Datum: the spindle's axis, with z = 0 at the spindle's flange and x toward the nozzle.

- Joins a fast swinging pick-up arm to its spindle, and guides the arm's lift of 7 mm.
- The flange has a 9.98 mm spigot, 4 long, and M4 threads at x, y = ±11.
- Size 9 rail, upright, its seat at x = -26 facing the axis: M3 at z = -22, -42 and -62. Its block is 29 long and 20 wide, and runs from 4.5 below to 2.5 above z = -42.
- Coil magnet, 22 mm across, hangs at x = 34, its top at z = -8, on one M4. A spring anchor, M3, sits at x = 12.
- An encoder head sits beside the rail, on one M2.5 at y = 13.5, z = -21. A lead clip sits on the hub's +y side, on one M3 at x = 24, z = -4.
- Fixed urethane buffers, 12 mm long, stand 71 mm from the axis. Their tips are 13 mm from the arm's centre line at each end of the 180° swing.
- Peak torque 23 N·m; swings of 55 ms, so low inertia counts.
- 150 a year.

The rail must stand square to the spindle's flange, so I mill both seats in one piece of 6061, which also keeps the inertia low. It is an angle 34 mm wide: a plate 8 thick under the flange, and a leg 10 thick that carries the rail, with a 5.5 radius between them.

A 10 mm bore centres it on the spigot. The four M4 screws lie 15.6 mm from the axis and each hold 23 / (4 × 0.0156) = 370 N by friction.

A lug 20 wide runs out to x = 77. Its side meets a buffer after 3 mm, 2.4° past the swing's end. At peak torque the buffer pushes with 23 / 0.071 = 324 N, and 25 mm further in, at the lug's root, that makes 15 MPa. That is for an arm pressed on slowly. At mid-swing, arm and motor carry up to 23 × π/2 = 36 J. If a fault brings them to the buffer at that speed and it gives 6 mm, it pushes with 36 / 0.006 = 6000 N on average: 280 MPa, past the 275 at which 6061-T6 yields. So the lug stops a slow overrun only; after a crash at speed the hub and its four screws must be changed.

Two M3 holes through the leg take screws whose tips stop the guide block at both ends of its lift. More threads hold the spring's anchor and small fittings.

The part in build123d (millimetres):

```python
"""Swing hub. z is the height in the machine: the spindle's flange, z = 0 in the brief, is at z = 947 here."""

from build123d import *

def grid(across, along):
    return [(a, b) for a in across for b in along]


def both(size, about=0):
    return (about - size, about + size)


def row(count, pitch, about=0):
    return [about + (k - (count - 1) / 2) * pitch for k in range(count)]


CLEARANCE = {2: 2.4, 2.5: 2.9, 3: 3.4, 4: 4.5, 5: 5.5, 6: 6.6, 8: 9, 10: 11}
COUNTERBORE = {2: 4.4, 2.5: 5, 3: 6.5, 4: 8, 5: 10, 6: 11, 8: 15, 10: 18}
LEAD_IN = 0.5
BIG_SERVO = 130
HEAD_CHEEK_T = 12
HUB_Z, HUB_LEG, HUB_HOLES = (939, 947), (-36, -26), grid(both(11), both(11))
LUG_HALF = 10
COIL_X = 34
NOZZLE_RANGE = (-4.5, 2.5)
ARM_GUIDE_Z = 905
ARM_BLOCK = 29
ARM_STOPS = [(-7.5, ARM_GUIDE_Z + way * (ARM_BLOCK + 3) / 2 + end) for way, end in zip((-1, 1), NOZZLE_RANGE)]  # two screws whose tips the block meets
SPRING_X = 12
HUB_CLIP = [(24, sum(HUB_Z) / 2)]
WAYS = {"+x": (1, 0, 0), "-x": (-1, 0, 0), "+y": (0, 1, 0), "-y": (0, -1, 0), "+z": (0, 0, 1), "-z": (0, 0, -1)}
CUT = Mode.SUBTRACT
HANGING = (Align.CENTER, Align.CENTER, Align.MAX)
CENTRE = [(0, 0)]


def face(side, level, points=CENTRE):
    """Places on the face that looks toward side, z pointing out of it. Points are (x, y), (x, z) or (y, z)."""
    k = "xyz".index(side[1])
    return [Plane((*p[:k], level, *p[k:]), x_dir=(0, 1, 0) if k == 0 else (1, 0, 0), z_dir=WAYS[side]).location for p in points]


def block(x, y, z, mode=Mode.ADD, corner=0, along=Axis.Z, edge=0):
    """A box between the limits x, y and z; its edges along one axis rounded (corner) or bevelled (edge)."""
    box = Solid.make_box(*(abs(b - a) for a, b in (x, y, z)), Plane((min(x), min(y), min(z))))
    if corner:
        box = box.fillet(corner, box.edges().filter_by(along))
    if edge:
        box = box.chamfer(edge, None, box.edges().filter_by(along))
    add(box, mode=mode)


def hole(spots, d, depth):
    with Locations(*spots):
        Cylinder(d / 2, depth, align=HANGING, mode=CUT)


def tapped(spots, size, depth):
    hole(spots, size, depth)


def screw_hole(spots, size, depth, sunk=0):
    hole(spots, CLEARANCE[size], depth)
    if sunk:
        hole(spots, COUNTERBORE[size], sunk)


def seat(spots, d, depth):
    """A fitting bore with its lead-in."""
    hole(spots, d, depth)
    with Locations(*spots):
        Cone(d / 2, d / 2 + LEAD_IN, LEAD_IN, align=HANGING, mode=CUT)


def outline(points):
    """A face through corners (a, b) or (a, b, radius)."""
    clockwise = sum(a[0] * b[1] - a[1] * b[0] for a, b in zip(points, [*points[1:], points[0]])) < 0
    with BuildSketch(mode=Mode.PRIVATE) as sketch:
        Polygon(*[p[:2] for p in points[::-1 if clockwise else 1]], align=None)
        for p in points:
            if len(p) > 2:
                fillet(sketch.vertices().sort_by_distance((*p[:2], 0))[0], p[2])
    return sketch.sketch.face()


def prism(axis, limits, points, mode=Mode.ADD):
    """An outline in the other two coordinates, extruded between limits along axis."""
    plane = {"x": Plane.YZ.offset(limits[0]), "y": Plane.XZ.offset(-limits[0]), "z": Plane.XY.offset(limits[0])}[axis]
    extrude(plane * outline(points), limits[1] - limits[0], dir=WAYS["+" + axis], mode=mode)


(low, top), (rear, seat_x) = HUB_Z, HUB_LEG
with BuildPart() as hub:
    prism("y", both(17), [(rear, 878), (rear, top), (COIL_X + 12, top), (COIL_X + 12, low), (seat_x, low, 5.5), (seat_x, 878)])
    block((COIL_X + 12, BIG_SERVO / 2 + HEAD_CHEEK_T), both(LUG_HALF), HUB_Z)
    seat(face("+z", top), 10, top - low)
    screw_hole(face("+z", top, HUB_HOLES), 4, top - low)
    screw_hole(face("+z", top, [(COIL_X, 0)]), 4, top - low)
    tapped(face("-x", rear, grid((0,), row(3, 20, ARM_GUIDE_Z))), 3, seat_x - rear)
    tapped(face("-x", rear, [(13.5, 926)]), 2.5, seat_x - rear)
    tapped(face("-x", rear, ARM_STOPS), 3, seat_x - rear)
    tapped(face("+z", top, [(SPRING_X, 0)]), 3, top - low)
    tapped(face("+y", 17, HUB_CLIP), 3, 9)

result = hub.part
```
